- Removable back of a guitar cabinet. It holds two jacks and lets out 15 to 20% of its area in sound.
- Datum: middle of the 488 x 398 opening, corners R15; y up.
- Cleats and a rail support it 18 inside the rim. Their 4.2 mm screws: x = 0, ±166 at y = ±190; x = ±235 at y = 0, ±145; x = ±117.5 at y = 0.
- The rail covers y = ±15.
- Jack plates at x = ±30.5, y = 65: cup 27 across, three 2.9 mm screws on a 20 radius at 90°, 210° and 330°. They stand 4.4 proud with their screws.
- Cable clip inside: 2.9 mm screw at x = 9, y = 117.
- Vinyl, 0.5 thick, covers the face and turns round all edges onto the back.
- Nothing may pass the rim.
- 5,000 a year.

Between the supports and the rim there are 18 mm. Less 4.4 for the jack plates and 1 for two layers of vinyl, 12.6 remains, so the board is 12 mm plywood. Cut to 485 x 395, it has 1 mm of play all round once covered.

The sound port is 250 x 150 when covered, 17% of the panel, and centred 85 below the middle. Its top edge then lies in front of the rail, which stiffens the board there, and the jacks stay clear above. Round ends let the vinyl turn through without sharp corners, and a 6 mm radius on the outer edge suits both vinyl and hands.

One routing set-up cuts everything: fourteen 5 mm clearance holes, two 28 mm holes that clear the jack cups by 0.5, and 2 mm pilots for the small screws. The outer edge is rounded by 2 mm under the vinyl.

CAD program (CadQuery, mm):

```python
"""Rear panel."""

from math import cos, radians, sin
import cadquery as cq

WIDTH, HEIGHT, WALL = 520, 430, 15
VINYL = 0.5
COVE_R = 15
EASE_R = 2
BOX_W = WIDTH - 2 * VINYL
BOX_H = HEIGHT - 2 * VINYL
INNER_W, INNER_H = BOX_W - 2 * WALL, BOX_H - 2 * WALL
OPENING_W, OPENING_H = INNER_W - 2 * VINYL, INNER_H - 2 * VINYL
REAR_GAP = 1
REAR_T = 12
REAR_W, REAR_H, REAR_R = OPENING_W - 2 * (REAR_GAP + VINYL), OPENING_H - 2 * (REAR_GAP + VINYL), COVE_R - REAR_GAP - VINYL
PORT_W, PORT_H, PORT_DROP, PORT_EDGE_R = 250, 150, 85, 6
SCREW_X, SCREW_Z, PITCH_X, PITCH_Z, RAIL_PITCH = 235, 190, 166, 145, 235
EDGE_SCREWS = [(i * PITCH_X, z) for z in (-SCREW_Z, SCREW_Z) for i in (-1, 0, 1)] + [(x, i * PITCH_Z) for x in (-SCREW_X, SCREW_X) for i in (-1, 0, 1)]
RAIL_SCREWS = [(-RAIL_PITCH / 2, 0), (RAIL_PITCH / 2, 0)]
REAR_SCREWS = EDGE_SCREWS + RAIL_SCREWS
LABEL_Z = 117
JACK_PITCH, JACK_Z = 61, 65
PLATE_SCREW_R = 20
CUP_HOLE_D = 28
JACK_SPOTS = [(-JACK_PITCH / 2, JACK_Z), (JACK_PITCH / 2, JACK_Z)]
PLATE_HOLES = [(PLATE_SCREW_R * cos(radians(a)), PLATE_SCREW_R * sin(radians(a))) for a in (90, 210, 330)]
PLATE_SCREWS = [(x + u, z + v) for x, z in JACK_SPOTS for u, v in PLATE_HOLES]
CLIP_SCREW = (9, LABEL_Z)
CLEAR_D = 5
SMALL_PILOT_D = 2


def rear_board():
    """The rear panel; its inner face is on z = 0."""
    port_w, port_h = PORT_W + 2 * VINYL, PORT_H + 2 * VINYL
    port_rim = cq.selectors.BoxSelector(
        (-port_w / 2 - 1, -PORT_DROP - port_h / 2 - 1, REAR_T - 1),
        (port_w / 2 + 1, -PORT_DROP + port_h / 2 + 1, REAR_T + 1),
    )
    return (
        cq.Workplane("XY")
        .box(REAR_W, REAR_H, REAR_T, centered=(True, True, False))
        .edges("|Z")
        .fillet(REAR_R)
        .faces(">Z")
        .edges()
        .fillet(EASE_R)
        .faces(">Z")
        .workplane(origin=(0, 0, REAR_T))
        .center(0, -PORT_DROP)
        .slot2D(port_w, port_h)
        .cutThruAll()
        .edges(port_rim)
        .fillet(PORT_EDGE_R)
    )


result = (
    rear_board()
    .faces(">Z")
    .workplane(origin=(0, 0, REAR_T))
    .pushPoints(REAR_SCREWS)
    .hole(CLEAR_D)
    .pushPoints(JACK_SPOTS)
    .hole(CUP_HOLE_D)
    .pushPoints(PLATE_SCREWS + [CLIP_SCREW])
    .hole(SMALL_PILOT_D)
)
```
